- Closes the side and back of a medicine compartment whose floor, ceiling and other side are one U-shaped stainless piece. Four compartments a robot, 800 pieces a year.
- Datum: x from the robot's middle, y from the hinge seam, z from the lower seam, mm.
- U piece: outer faces at y 17, z 30 and z 388; it runs from x -203 to 224 and ends at y 269.
- An upright's face stands at y 270; an outer panel lies at x 233.
- Lock: clamped through this wall to the upright by M4 screws at x -188, z 182 and 242. It passes on up to 500 N of door pull.
- Leads enter at x -110 (14 mm grommet) and x 110, both at z 220. A 150 g antenna is glued over the second.
- Wiped out daily; no open corners that hold dirt.

Two sides are open, so a single fold covers both: an L that runs along y 270 and turns behind the compartment at x 225. The fold replaces one welded corner. The remaining edges meet the U piece and are welded along the corners.

The material is 304 stainless, 0.8 mm, like the piece it is welded to, and passivated after welding. Thin sheet is enough at the lock, because the screws clamp the wall flat against the upright and the pull goes into that. The L is 358 high, which covers the U piece over its full height, and its back stays 8 mm clear of the outer panel. Two 4.5 mm holes take the lock's screws. Two 14 mm holes pass the leads.

The part in CadQuery (millimetres):

```python
"""Liner wall."""

import cadquery as cq

BAY = 285
M4_CLEAR = 4.5
PROFILE = 30
FRONT_X = -188
MOUTH_X = FRONT_X - PROFILE / 2
LINER_T, LINER_LOW, LINER_HIGH, LINER_BACK = 0.8, 30, 388, 225
LINER_PLAY = 2  # between the uprights
LINER_NEAR = PROFILE / 2 + LINER_PLAY
LINER_FAR = BAY - PROFILE / 2
LOCK_Z = 220
LOCK_HOLES = (-38, 22)
LOCK_LEAD_X, ANTENNA_X, GROMMET_D = -110, 110, 14


def across(y):
    """The upright plane at y, drawn in x and z; it faces -y."""
    return cq.Workplane("XZ", origin=(0, y, 0))


def upright_edge(x, y):
    return cq.selectors.NearestToPointSelector((x, y, (LINER_LOW + LINER_HIGH) / 2))


inner_x, inner_y = LINER_BACK - LINER_T, LINER_FAR - LINER_T
liner = (
    cq.Workplane("XY", origin=(0, 0, LINER_LOW))
    .polyline([
        (MOUTH_X, LINER_FAR),
        (LINER_BACK, LINER_FAR),
        (LINER_BACK, LINER_NEAR),
        (inner_x, LINER_NEAR),
        (inner_x, inner_y),
        (MOUTH_X, inner_y),
    ])
    .close()
    .extrude(LINER_HIGH - LINER_LOW)
    .edges("|Z").edges(upright_edge(inner_x, inner_y)).fillet(1)
    .edges("|Z").edges(upright_edge(LINER_BACK, LINER_FAR)).fillet(1 + LINER_T)
)
for points, d in (
    ([(FRONT_X, LOCK_Z + z) for z in LOCK_HOLES], M4_CLEAR),
    ([(LOCK_LEAD_X, LOCK_Z), (ANTENNA_X, LOCK_Z)], GROMMET_D),
):
    liner = liner.cut(across(LINER_FAR).pushPoints(points).circle(d / 2).extrude(2, both=True))

result = liner
```
